- Running surface of a load roller in an unpowered skate for heavy machines.
- Sits on a primed aluminium core, 124 mm in diameter and 102 mm long. Zero is one end of the core.
- The core has five grooves round it, 3 mm wide and 1.5 mm deep, the first centred at 10.2 and the rest 20.4 apart.
- Rolling diameter: 140 mm.
- Steel plates stand 3 mm from each end of the core; the roller may shift 0.8 mm toward them.
- Load: 14.7 kN at walking pace or slower, and up to 10 kN sideways when the skate is dragged round a curve.
- Painted concrete floors that must not be marked, with steps up to 4 mm.
- 3,600 a year.

Steel or aluminium would mark the paint, and soft rubber would squash too far under 14.7 kN. Hard thermoplastic polyurethane, 60 Shore D, sits between them. At 3,600 a year an injection mould pays, and it puts the tread straight onto the primed core with no gluing.

The tread is 8 mm thick. The mould parts along the roller's axis, so the running face is a true cylinder without draft; only the ends slope, by 5 degrees. The edges have a 4 mm radius, which eases the tread over floor steps and in curves. That leaves a band 93 mm wide, loaded with 157 N/mm.

Five ribs fill the core's grooves. If the bond lets go, they still hold the tread: 10 kN sideways over 5,840 mm² of rib is under 2 MPa of shear. The ends start flush with the core and slope inward, so the tread has some room to bulge under load before it passes the core's ends.

CAD program (FreeCAD, mm):

```python
"""Roller tread."""

import math
import FreeCAD as App
import Part
from FreeCAD import Vector

PLATE = 12
TREAD_T = 8
TREAD_DRAFT = 5  # of its ends
ROLLER_EDGE_R = 4
TREAD_KEYS = (5, 3, 1.5)  # ribs in the core's grooves: number, width, depth
CELL_PITCH = 120
ROLLER_D = 140
SIDE_GAP = 3
ROLLER_W = CELL_PITCH - PLATE - 2 * SIDE_GAP


def key_places(width):
    """Where the tread's ribs begin."""
    count, rib, _ = TREAD_KEYS
    return [(k + 0.5) * width / count - rib / 2 for k in range(count)]


outside = ROLLER_D
width = ROLLER_W
edge_r = ROLLER_EDGE_R

r = outside / 2
draft = TREAD_T * math.tan(math.radians(TREAD_DRAFT))
bore_r = r - TREAD_T
_, rib, depth = TREAD_KEYS

# rounded outer edges, tangent to the drafted ends and the running face
turn = math.radians(90 - TREAD_DRAFT)
arc_x = r - edge_r
arc_z = draft + edge_r * math.tan(turn / 2)
low = [
    Vector(arc_x + edge_r * math.cos(a), 0, arc_z - edge_r * math.sin(a))
    for a in (0, turn / 2, turn)
]
high = [Vector(p.x, 0, width - p.z) for p in low]

# drafted ends and the bore with its ribs
points = [low[2], Vector(bore_r, 0, 0)]
for z in key_places(width):
    points += [
        Vector(bore_r, 0, z),
        Vector(bore_r - depth, 0, z),
        Vector(bore_r - depth, 0, z + rib),
        Vector(bore_r, 0, z + rib),
    ]
points += [Vector(bore_r, 0, width), high[2]]

section = Part.Wire(
    Part.makePolygon(points).Edges
    + [
        Part.Arc(high[2], high[1], high[0]).toShape(),
        Part.LineSegment(high[0], low[0]).toShape(),
        Part.Arc(low[0], low[1], low[2]).toShape(),
    ]
)
tyre = Part.Face(section).revolve(Vector(0, 0, 0), Vector(0, 0, 1), 360)

result = tyre
Part.show(result)
```
